Outside the cabinet's left wall the conveyor's infeed hangs free, with its drive open from below. Close it off from underneath. You can fix the piece only to the deck inside.

Datum: x outward from the deck's left edge, y back from the cabinet's front, z up from the deck's top.
- Deck threads: M5 at x -14, y 205 and 390. Behind them a support stands across the whole deck, from y 470 to 482.
- The infeed's rails end at x 224. Motor and rails lie between y 179 and 447 and reach down to z 5.
- The way out through the wall, at x 43, has its sill at z 0 and ends at y 500. A guard hangs there with its lower edge at z 4.
- A shaft cover stands on your piece behind the rails: 92 wide about x 133, y 454 to 531, with M4 screws at x 95 and 171, y 491.

Someone may lay 2 kg on the outer edge. Packs pass above it, so it should wipe clean. 100 a year.

A flat plate that lies on the deck and reaches out under the rails does this without a bracket. The guard leaves 4 mm of height, so I take 3 mm stainless steel 304, brushed, which wipes clean and needs no coat.

It overlaps the deck by 32 mm and reaches 214 mm out, 10 short of the rails' ends. Even if it found no rest on the wall's sill, with 20 N on the outer edge and a width of 285 mm it would sag 20 x 214³ / (3 x 193,000 x 641) = 0.5 mm, downward and so away from the moving parts.

The plate spans y 180 to 465. Behind that, a tongue 92 mm wide runs back to y 533 to carry the shaft cover. Only the tongue goes past y 500, and it stays outside the wall, so the plate can be slid in from the left.

The outline and the two 5.5 mm deck holes are cut by laser. The cover's M4 threads are tapped straight into the 3 mm sheet. All cut edges are brushed to a radius of 0.3 mm, because hands wipe along them; the program draws them square.

The part in CadQuery (millimetres):

```python
"""Infeed plate. Here x counts to the right from the cabinet's middle, so the deck's left edge is at x = -182; y and z are as in the brief."""

import cadquery as cq

MAIN_LENGTH, INFEED_LENGTH = 440, 182
RAIL_MIDDLE = {INFEED_LENGTH: 0, MAIN_LENGTH: -2}  # from the drive axis; the main belts turn 5 short of the right wall
RAIL_ENDS = {length: (middle - length / 2, middle + length / 2) for length, middle in RAIL_MIDDLE.items()}
INFEED_X = RAIL_ENDS[MAIN_LENGTH][0] - 2 - INFEED_LENGTH / 2
INFEED_PLATE, INFEED_PLATE_X, INFEED_PLATE_Y = 3, (-396, -150), (180, 465)
INFEED_PLATE_SCREWS = [(-168, 205), (-168, 390)]
SHAFT_CAP, SHAFT_CAP_FOOT, SHAFT_CAP_Y = (74, 56, 52), 18, 491  # length, width, height
SHAFT_CAP_SCREWS = (-38, 38)
CLEAR = {3: 3.4, 4: 4.5, 5: 5.5, 6: 6.6, 8: 9, 12: 13}


def rounded_plate(x, y, width, length):
    return (
        cq.Workplane("XY")
        .center(x, y)
        .rect(width, length)
        .extrude(INFEED_PLATE)
        .edges("|Z")
        .fillet(2)
    )


length, width, _ = SHAFT_CAP
plate = rounded_plate(
    sum(INFEED_PLATE_X) / 2,
    sum(INFEED_PLATE_Y) / 2,
    INFEED_PLATE_X[1] - INFEED_PLATE_X[0],
    INFEED_PLATE_Y[1] - INFEED_PLATE_Y[0],
)
plate = plate.union(
    rounded_plate(INFEED_X, SHAFT_CAP_Y, width + 2 * SHAFT_CAP_FOOT, length + 10)  # under the shaft cap
)
plate = (
    plate.faces(">Z")
    .workplane(origin=(0, 0, 0))
    .pushPoints(INFEED_PLATE_SCREWS)
    .hole(CLEAR[5])
    .faces(">Z")
    .workplane(origin=(0, 0, 0))
    .pushPoints([(INFEED_X + x, SHAFT_CAP_Y) for x in SHAFT_CAP_SCREWS])
    .hole(4)
)

result = plate
```
